- Keeps a flanged ball bearing from moving rearward out of its carrier in a robot joint.
- Datum: the bearing's rear face, level with the carrier's; distances run rearward.
- The fixed outer ring and flange show from 23.1 to 28 diameter. Inside it turns a ring 19.9 across that stands 1.2 out.
- The carrier has four M2 threads on a 33 circle, at 0, 90, 180 and 270°.
- A turning disc, 36 across, passes at 2.0.
- Hexagon posts, 3.5 across flats, stand on a 42 circle at 30, 150, 210 and 330°.
- Push from the bearing: 113 N at most, of which 81 N is thrust and 32 N a spring's preload.
- Dry and indoors. Yearly need: 1,000.

With 2.0 mm before the turning disc, this has to be a flat plate with sunk screws. It is laser cut from 1.52 mm stainless 304, which leaves 0.48 mm of running clearance. The screw holes are then drilled and countersunk 4.48 mm wide, so the heads lie flush.

The 23 mm bore lets the plate bear on the whole outer ring and flange, and clears the turning ring by 1.5 mm all round.

The outline is a square of 30.3 mm with a screw in each rounded corner. Its corners reach a 20 mm radius. A round plate of that radius would hit the posts, which come in to about 19 mm; the square's sides pass well inside them. Each screw carries about 28 N.

The part in FreeCAD (millimetres):

```python
"""Bearing retainer. Origin: the rear face, in which the screw heads are sunk; z runs forward, to the bearing's rear face at 1.52."""

import math
import FreeCAD as App
import Part
from FreeCAD import Vector

SUNK_HEAD = (4.48, 1.1, 1.3)  # ISO 10642 M2: diameter, depth of the socket, key
SHEET_T, SHEET_HOLE = 1.52, 2.3  # thickness of the stainless sheet, diameter of its screw holes
RETAINER_PCD = 33
RETAINER_ANGLES = [0, 90, 180, 270]
RETAINER_R = 3.5
RETAINER_BORE = 23


def polar(radius, angle):
    return radius * math.cos(math.radians(angle)), radius * math.sin(math.radians(angle))


def bolt_circle(pcd, angles):
    return [polar(pcd / 2, angle) for angle in angles]


side = RETAINER_PCD / math.sqrt(2) + 2 * RETAINER_R
plate = Part.makeBox(side, side, SHEET_T, Vector(-side / 2, -side / 2, 0))
corners = [e for e in plate.Edges if e.BoundBox.ZLength > SHEET_T / 2]
plate = plate.makeFillet(RETAINER_R, corners)
plate = plate.rotated(Vector(0, 0, 0), Vector(0, 0, 1), 45)
plate = plate.cut(Part.makeCylinder(RETAINER_BORE / 2, SHEET_T + 2, Vector(0, 0, -1)))

for x, y in bolt_circle(RETAINER_PCD, RETAINER_ANGLES):
    plate = plate.cut(Part.makeCylinder(SHEET_HOLE / 2, SHEET_T + 2, Vector(x, y, -1)))
    # 90 degree countersink
    plate = plate.cut(Part.makeCone(SUNK_HEAD[0] / 2, 0, SUNK_HEAD[0] / 2, Vector(x, y, 0)))

result = plate
Part.show(result)
```
